Between a servo motor and its electronics sits a shield that carries the rear bearing and the first circuit board. z = 0 is the stator housing's rear face, positive toward the electronics.
- Bearing 6202 (35 × 11), front face at z = -7, must slide, also at -10 °C; 132 N radial. A wave spring behind it needs 2 mm.
- Bores of 74 in both housings, each to be sealed. The rear housing has a recess 76.6 across and 2.7 deep, with pockets 7 wide round the screws and dowel, and for the screw heads pockets 6 across and 5.3 deep from z = 0.
- M3 threads at (21.5, 35.5), (-21.5, ±35.5); 3 mm dowel at (21.5, -35.5).
- Board at z = 13, M3 studs on a 59 circle at 45°, 135°, 225°, 315°; an earth screw on that circle at 110°.
- Grommet 8 × 16 for a 3 mm wall at (-27.4, 0).
- A 10 mm sensor holder passes along the axis.
- A winding board, bore 43, ends at z = -6.4.
- 5,000 yearly.

Posts, ears, ribs and a hub on one thin plate make this a die casting, in A380. Only the pilots, grooves, collar faces, bearing seat, post tops and holes are machined.

The web is 3 mm thick, with six ribs between hub and rim. They stand at 30° and every 60° from there, which leaves 180° free for the lead window. The hub is 41.6 mm across at its mouth and so enters the winding board's bore.

The bearing seat is 35.02 mm. Going from 20 to -10 °C closes it by about 0.012 mm on the steel ring, so the ring still slides. With the seat at 35.009 mm, the tight end of G7, it might not: a full-size ring of 35.000 mm would be 0.003 mm too big. So G7 is too wide, and the seat is held to 35.015 to 35.034 mm, which leaves that ring at least 0.003 mm of play at -10 °C; to be tested. Its floor lies 13 mm from the mouth, 11 for the bearing and 2 for the spring, round a 24 mm hole for the sensor holder.

Each pilot is 73.96 mm across and 5.5 mm long, with a groove for 1.5 mm cord. Between them a 2.5 mm collar rests on the stator housing. Three ears outside the seals take the screws and a fourth slips over the dowel.

CAD program (CadQuery, mm):

```python
"""Rear shield."""

import math
import cadquery as cq

JOINT_Z = 87
M3 = dict(d=3, core=2.5, clear=3.2, tap=7.2, drill=8.5)
MAIN_BORE = 74
PILOT_L, PILOT_PLAY = 5.5, 0.04
LEAD_L, LEAD_R = 1, 0.4
GROOVE_W = 2
GROOVE_DEPTH = 1.15
GROOVE_AT = 1.5
STOCK = 0.5
DOWEL_D = 3
DOWEL_HOLE = dict(d=DOWEL_D + 0.1)
REAR_BEARING, REAR_BEARING_Z = (15, 35, 11), 80  # 6202
SHIELD_COLLAR_R = 38.1
SHIELD_COLLAR_T = 2.5
SHIELD_PARTING = SHIELD_COLLAR_T + 1.2
SHIELD_Z = JOINT_Z
EAR_X = 21.5
EAR_Y = 35.5
EAR_W = 6.4
EARS = [(EAR_X, EAR_Y), (-EAR_X, EAR_Y), (-EAR_X, -EAR_Y), (EAR_X, -EAR_Y)]
SHIELD_SCREWS, SHIELD_DOWEL = EARS[:3], EARS[3]
WEB_T, HUB_R, HUB_HOLE, SPRING_ROOM, RING_IN, RIB_END = 3, 21.3, 24, 2, 33.5, -2.5
SEAT_FIT = 0.02  # limits of the seat: 35.015 to 35.034, so that the bearing still slides at -10 C
SEAT_MOUTH = REAR_BEARING_Z - SHIELD_Z
SEAT_FLOOR = SEAT_MOUTH + REAR_BEARING[2] + SPRING_ROOM
WINDOW_X = -27.4
WINDOW_L = 8
WINDOW_W = 16
WINDOW_R = 3
WINDOW_DRAFT = 3
POST_CIRCLE, POST_D, POST_TOP, EARTH_ANGLE = 59, 7, 13, 110
ROOT_R = 0.7


def turned(point, angle):
    c, s = math.cos(math.radians(angle)), math.sin(math.radians(angle))
    return point[0] * c - point[1] * s, point[0] * s + point[1] * c


def diagonals(circle):
    return [turned((circle / 2, 0), 45 + 90 * k) for k in range(4)]


def lean(height, angle=3):
    return height * math.tan(math.radians(angle))


def section(points):
    """A closed outline. A third number rounds that corner."""
    s = cq.Sketch().polygon([p[:2] for p in (*points, points[0])])
    for p in points:
        if len(p) > 2:
            s = s.reset().vertices(cq.selectors.NearestToPointSelector((p[0], p[1], 0))).fillet(p[2])
    return s.reset()


def revolved(sketch):
    """The solid of a (radius, z) section."""
    return cq.Workplane("XZ").placeSketch(sketch).revolve(360, (0, 0, 0), (0, 1, 0))


def band(r0, r1, z0, z1):
    return section([(r0, z0), (r1, z0), (r1, z1), (r0, z1)])


def pilot(bore, face, way):
    """A pilot for that bore, from its lead-in back to the face that it stands on."""
    r, end = (bore - PILOT_PLAY) / 2, face + way * PILOT_L
    return [(r - LEAD_R, end), (r, end - way * LEAD_L), (r, face)]


def groove(bore, face, way):
    """The O-ring groove of a pilot: floor radius, outer radius, and its two walls."""
    return bore / 2 - GROOVE_DEPTH, bore / 2, *sorted((face + way * GROOVE_AT, face + way * (GROOVE_AT + GROOVE_W)))


def tapped(size):
    """A tapped hole from z = 0 downward, with its drill point. Under the posts it breaks through the web."""
    return section([(0, 0), (size["d"] / 2, 0), (size["d"] / 2, -size["tap"]), (size["core"] / 2, -size["tap"]), (size["core"] / 2, -size["drill"]), (0, -size["drill"] - lean(size["core"] / 2, 20))])


def mouth(bore, z, way):
    """The lead-in of a bore that opens at z and runs that way."""
    return [(bore / 2 + LEAD_R, z), (bore / 2, z + way * LEAD_L)]


SHIELD_FRONT_PILOT, SHIELD_REAR_PILOT = pilot(MAIN_BORE, 0, -1), pilot(MAIN_BORE, SHIELD_COLLAR_T, 1)
SHIELD_SEAT = [*mouth(REAR_BEARING[1] + SEAT_FIT, SEAT_MOUTH, 1), ((REAR_BEARING[1] + SEAT_FIT) / 2, SEAT_FLOOR)]
SHIELD_BACK = SHIELD_COLLAR_T + PILOT_L
BOARD_POSTS, EARTH_POST = diagonals(POST_CIRCLE), turned((POST_CIRCLE / 2, 0), EARTH_ANGLE)


def at_posts(shape, z):
    """A copy of the shape at every post, at that height."""
    return (
        cq.Workplane("XY", origin=(0, 0, z))
        .pushPoints([*BOARD_POSTS, EARTH_POST])
        .eachpoint(lambda loc: shape.moved(loc), True)
    )


def shield_casting():
    """The die casting, with its turning stock; the die parts at the back of the collar."""
    parting, ring, web, seat = SHIELD_PARTING, MAIN_BORE / 2 + STOCK, SHIELD_BACK - WEB_T, REAR_BEARING[1] / 2 - STOCK
    body = revolved(section([
        (seat, SEAT_MOUTH), (HUB_R - 0.5, SEAT_MOUTH), (HUB_R, web, 1.2), (RING_IN - 0.5, web, 1.2), (RING_IN, -PILOT_L), (ring - 0.2, -PILOT_L), (ring, -STOCK),
        (SHIELD_COLLAR_R - 0.15, -STOCK), (SHIELD_COLLAR_R, parting), (ring, parting), (ring - 0.2, SHIELD_BACK),
        (HUB_HOLE / 2 + 0.3, SHIELD_BACK), (HUB_HOLE / 2, SEAT_FLOOR - STOCK), (seat - 0.6, SEAT_FLOOR - STOCK, 0.8),
    ]))

    # the shield's four ears, which point away from the axis
    for x, y in EARS:
        ear = (
            cq.Workplane("XY", origin=(0, 0, parting))
            .transformed(rotate=(0, 0, math.degrees(math.atan2(y, x))))
            .center(math.hypot(x, y) - 2, 0)
            .slot2D(4 + EAR_W, EAR_W)
            .extrude(-parting - STOCK, taper=2)
        )
        body = body.union(ear)

    half = [(3.5, web + 1), (3.5, web + 0.1), (WEB_T / 2, web + 0.1, 1), (WEB_T / 2 - 0.4, RIB_END)]
    rib = (
        cq.Workplane("YZ", origin=(HUB_R - 1.5, 0, 0))
        .placeSketch(section([*half, *[(-y, z, *rest) for y, z, *rest in reversed(half)]]))
        .extrude(RING_IN - HUB_R + 3)
    )
    for k in range(6):
        body = body.union(rib.rotate((0, 0, 0), (0, 0, 1), 30 + 60 * k))

    post = cq.Solid.makeCone(POST_D / 2, POST_D / 2 - 0.4, POST_TOP + STOCK - SHIELD_BACK)
    body = (
        body.union(at_posts(post, SHIELD_BACK))
        .edges("%CIRCLE")
        .filter(lambda e: abs(e.radius() - POST_D / 2) < 0.01 and abs(e.Center().z - SHIELD_BACK) < 0.01)
        .fillet(ROOT_R)
    )

    # window for the phase and sensor leads
    window = (
        cq.Workplane("XY", origin=(WINDOW_X, 0, SHIELD_BACK))
        .placeSketch(cq.Sketch().rect(WINDOW_L, WINDOW_W).vertices().fillet(WINDOW_R).reset())
        .extrude(-WEB_T, taper=WINDOW_DRAFT)
    )
    return body.cut(window)


result = (
    shield_casting()
    .cut(revolved(section([(50, -PILOT_L), *SHIELD_FRONT_PILOT, (50, 0)])))
    .cut(revolved(section([(50, SHIELD_BACK), *SHIELD_REAR_PILOT, (50, SHIELD_COLLAR_T)])))
    .cut(revolved(band(*groove(MAIN_BORE, 0, -1))))
    .cut(revolved(band(*groove(MAIN_BORE, SHIELD_COLLAR_T, 1))))
    .cut(revolved(section([(0, SEAT_MOUTH), *SHIELD_SEAT, (0, SEAT_FLOOR)])))
    .cut(revolved(band(0, 50, POST_TOP, POST_TOP + 2 * STOCK)))
    .cut(at_posts(revolved(tapped(M3)).val(), POST_TOP))
    .copyWorkplane(cq.Workplane("XY", origin=(0, 0, SHIELD_COLLAR_T)))
    .pushPoints(SHIELD_SCREWS)
    .hole(M3["clear"])
    .pushPoints([SHIELD_DOWEL])
    .hole(DOWEL_HOLE["d"])
)
```
